- A soft wiping blade for a robot vacuum's floor roller; it pushes dirt toward the middle.
- Datum: the roller's axis and mid-length. The floor is 19.5 mm from the axis.
- The core is 17.5 mm across and 130 long. The blade's groove is 1.0 wide, with its floor 6.3 from the axis. Seen from above it forms a V: 4 mm to one side at the middle, 4 mm to the other at the ends.
- Windows 5.2 × 1.2 pass from the groove into the hollow core at 16, 32.5 and 49 mm on both sides. The wall there is 1.7 to 2.0 thick.
- Fixed bars 2 mm wide cross at 23 mm on both sides, no nearer to the axis than 13 mm.
- 1,130 rpm; grit, hair, damp. Owners pull hair off by hand.
- Four per roller, 400,000 a year.

Silicone stays supple and sheds hair, so the blade is pressed and cured between two mould halves that follow its twist.

The tip runs at a radius of 19.75 mm and wipes the floor by 0.25. More would cost torque, and less would lose contact on uneven boards. It twists by 54 degrees from the middle to each end, so only a short length touches at once and dirt moves inward. The section is 1.2 mm thick at the root and 0.9 at the tip, which leaves the tip 0.42 times as stiff. The blade still bends most sharply at its root, where the floor's push has its longest lever.

The foot is 0.2 wider than its groove and sits tight. Friction alone wouldn't stand up to someone pulling hair, so six barbs go through the windows. Each has a neck 1.1 mm thick and a head of 1.8. The head is squeezed through the 1.2 mm window with soap, and spreads behind the wall.

At each bar the blade is cut away over 4 mm outside a radius of 12.5, which leaves 1 mm on either side.

CAD program (FreeCAD, mm):

```python
"""Roller blade."""

import math
import FreeCAD as App
import Part
from FreeCAD import Vector

PLAY = 0.05  # between the barbs' heads and the core's inner wall


def polar(r, angle, about=(0, 0)):
    return about[0] + r * math.cos(math.radians(angle)), about[1] + r * math.sin(math.radians(angle))


def bearing_of(a, b):
    return math.degrees(math.atan2(b[1] - a[1], b[0] - a[0]))


ROLLER_R = 19.75
CORE_R = 8.75
CORE_HALF = 65
BLADE_T = 1.2
TWIST = -54
GROOVE_FLOOR, CORE_BORE = 6.3, (9.4, 2.4)  # a square with round corners
ANCHOR_XS, ANCHOR_L, ANCHOR_HEAD = (16, 32.5, 49), 5, 1.8  # each blade's barbs pass through the core's wall and spread inside it
GUARD_BAR_X = 23
ACROSS = Vector(1, 0, 0)  # profiles in (y, z), depth along +x


def poly(points, x):
    """A closed outline through points in (y, z), at x."""
    return Part.makePolygon([Vector(x, y, z) for y, z in points + points[:1]])


def whole(half):
    """An outline from the half whose first coordinates are positive."""
    return half + [(-p[0], *p[1:]) for p in half[::-1] if p[0]]


def twist_at(x):
    """The angle of a row from its mean, in the V."""
    return TWIST * (abs(x) / CORE_HALF - 0.5)


def root_at(x):
    """How far a blade's foot stands beside its mean plane."""
    return CORE_R * math.sin(math.radians(TWIST / 2)) * (2 * abs(x) / CORE_HALF - 1)


def core_bore(x, more=0):
    """The bore's outline at x; it narrows towards the middle of the core."""
    centre = CORE_BORE[0] / 2 - CORE_BORE[1]
    r = CORE_BORE[1] + more - (CORE_HALF - x) * math.tan(math.radians(0.52))
    corners = []
    for angle in (0, 90, 180, 270):
        about = polar(centre * math.sqrt(2), angle + 45)
        corners.append([Vector(x, *polar(r, angle + turn, about)) for turn in (0, 45, 90)])
    edges = []
    for corner, following in zip(corners, corners[1:] + corners[:1]):
        edges.append(Part.Arc(*corner).toShape())
        edges.append(Part.LineSegment(corner[2], following[0]).toShape())
    return Part.Wire(edges)


def core_room(more=0):
    return Part.makeLoft([core_bore(CORE_HALF, more), core_bore(1, more)], True, True)


def on_groove(x):
    """A place on the middle line of a blade's groove, turned along it."""
    angle = bearing_of((0, root_at(0)), (CORE_HALF, root_at(CORE_HALF)))
    return App.Placement(Vector(x, root_at(x), 0), App.Rotation(Vector(0, 0, 1), angle)).toMatrix()


def blade_line(x):
    """Foot, root and tip of a blade's section, in (y, z)."""
    y = root_at(x)
    return (y, GROOVE_FLOOR), (y, math.sqrt(CORE_R ** 2 - y * y) + 0.5), polar(ROLLER_R, 90 - twist_at(x))


def section(x):
    """A blade's section, 1 mm longer at the foot, which is then cut flat."""
    (y, foot), (_, root), (ty, tz) = blade_line(x)
    foot -= 1
    t, (dy, dz) = BLADE_T / 2, polar(0.45, -twist_at(x))
    return poly([(y - t, foot), (y + t, foot), (y + t, root), (ty + dy, tz + dz), (ty - dy, tz - dz), (y - t, root)], x)


blade = Part.makeLoft([section(CORE_HALF * k / 4) for k in range(5)], True, False, False, 8)
blade = blade.cut(Part.makeBox(CORE_HALF + 10, 40, GROOVE_FLOOR, Vector(-5, -20, 0)))

# passes the guard's bar
bar_start = Vector(GUARD_BAR_X - 2, 0, 0)
ring = Part.makeCylinder(30, 4, bar_start, ACROSS).cut(Part.makeCylinder(12.5, 4, bar_start, ACROSS))
blade = blade.cut(ring)

neck, barb_z = (BLADE_T - 0.1) / 2, CORE_BORE[0] / 2
neck_solid = Part.makeBox(ANCHOR_L, 2 * neck, GROOVE_FLOOR + 0.3 - (barb_z - 1.5),
                          Vector(-ANCHOR_L / 2, -neck, barb_z - 1.5))
head = poly(whole([(0.3, barb_z - 2.9), (ANCHOR_HEAD / 2, barb_z - 1.2), (ANCHOR_HEAD / 2, barb_z)]), -ANCHOR_L / 2)
head_solid = Part.Face(head).extrude(ACROSS * ANCHOR_L)
room = core_room(-PLAY)
for x in ANCHOR_XS:
    blade = blade.fuse(neck_solid.transformed(on_groove(x)))
    blade = blade.fuse(head_solid.transformed(on_groove(x)).common(room))
blade = blade.removeSplitter()

result = blade.fuse(blade.mirror(Vector(0, 0, 0), Vector(1, 0, 0))).removeSplitter()
Part.show(result)
```
